Students look at the sun through a sextant, and this frame holds one of three dark filter glasses, 34 mm across and 2 mm thick, in the sun's path. All three swing on one 3.97 mm pin, in a slot that leaves 10.5 mm for their combined thickness. The pin stands 8 mm above the fork's base, which is 8 mm wide, and 13 mm above the sextant's frame. In use the glass is centred 14.7 mm to one side of the pin and 22.6 mm above it, and the shade must stop there by itself. No direct sun may pass beneath it on that side. Folded away, it swings over to the other side. A finger moves each against 1 to 2 N of friction, in salt spray; 900 are needed a year.

Three frames in 10.5 mm makes each 3.5 mm thick. I cut them from brass plate, mill the glass seat and paint them with the pin hole plugged, since paint would fill its 0.03 mm of play.

The ring is 38 mm across. Its seat, 34.2 mm wide and 2.5 mm deep, sinks the glass below the face, where the next shade cannot rub it; a 1 mm ledge around a 32 mm opening carries it, and glue in the 0.1 mm gap around its edge holds it in.

The glass's place puts its centre 27 mm from the pin, at 33 degrees of lean. A heel beside the 4 mm pin hole meets the edge of the fork's base at just that angle. It is 10 mm long; the edge is 8.9 mm from the pin, so it lands safely.

On the side that leans over, the ring's lower quarter is filled out to a square skirt with a 9 mm corner, which blocks the sun below the ring. At the top, the opposite side runs up to a corner 30 mm above the glass's centre, for the finger.

CAD program (CadQuery, mm):

```python
"""Index shade, drawn upright with the pin's axis at the origin; in use it leans 33 degrees toward -X."""

import math
import cadquery as cq


def polar(r, angle):
    """A point by its radius and its angle from straight down (-Y), positive toward +X."""
    return r * math.sin(math.radians(angle)), -r * math.cos(math.radians(angle))


GLUE = 0.2
INDEX_IN = 33  # lean at which a heel meets the fork; pushed in, a shade covers the whole beam
SHADE_T = 3.5
SHADE_NECK = 8
SHADE_BLEND = 5
HEEL_L = 10
INDEX_SHADE_D, TAB_TOP, TAB_R, SKIRT_R = 38, 30, 2, 9  # the face of an index shade, with a corner for the finger and a skirt that lets no sun pass under it
INDEX_REACH = 27
FILTER_D = 34
APERTURE = 32
FILTER_SEAT = 2.5
PIN_D = 4
PIN_Z = 13
FORK_W = 8
FORK_BASE = 5


def corner(x, y):
    return cq.selectors.NearestToPointSelector((x, y, SHADE_T / 2))


PIN_OVER = PIN_Z - FORK_BASE
HEEL_ANGLE = math.degrees(math.atan(FORK_W / 2 / PIN_OVER))  # from the pin to an edge of the fork's base

reach = INDEX_REACH
r = INDEX_SHADE_D / 2
tab_end = 90 + 2 * math.degrees(math.atan(TAB_TOP / r))  # where the tab runs into the round

neck = (
    cq.Workplane("XY")
    .center(0, reach / 2)
    .slot2D(reach + SHADE_NECK, SHADE_NECK, 90)
    .extrude(SHADE_T)
)

shade = (
    cq.Workplane("XY", origin=(0, reach, 0))
    .moveTo(-r, -r)
    .lineTo(0, -r)
    .threePointArc(polar(r, 45), (r, 0))
    .lineTo(r, TAB_TOP)
    .lineTo(*polar(r, tab_end))
    .threePointArc(polar(r, (tab_end + 270) / 2), (-r, 0))
    .close()
    .extrude(SHADE_T)
    .union(neck)
)
shade = (
    shade.edges("|Z")
    .edges(corner(-SHADE_NECK / 2, reach - r) + corner(SHADE_NECK / 2, reach - r))
    .fillet(SHADE_BLEND)
)
shade = shade.edges("|Z").edges(corner(r, reach + TAB_TOP)).fillet(TAB_R)
shade = shade.edges("|Z").edges(corner(-r, reach - r)).fillet(SKIRT_R)

# a heel for the stop
flank = -HEEL_ANGLE - INDEX_IN
heel = (
    cq.Workplane("XY")
    .polyline([(0, 0), polar(HEEL_L, flank), polar(HEEL_L, flank - 10), polar(SHADE_NECK / 2, flank - 75)])
    .close()
    .extrude(SHADE_T)
)

result = (
    shade.union(heel)
    .faces(">Z")
    .workplane(origin=(0, 0, 0))
    .hole(PIN_D)
    .faces(">Z")
    .workplane(origin=(0, reach, 0))
    .cboreHole(APERTURE, FILTER_D + GLUE, FILTER_SEAT)
)
```
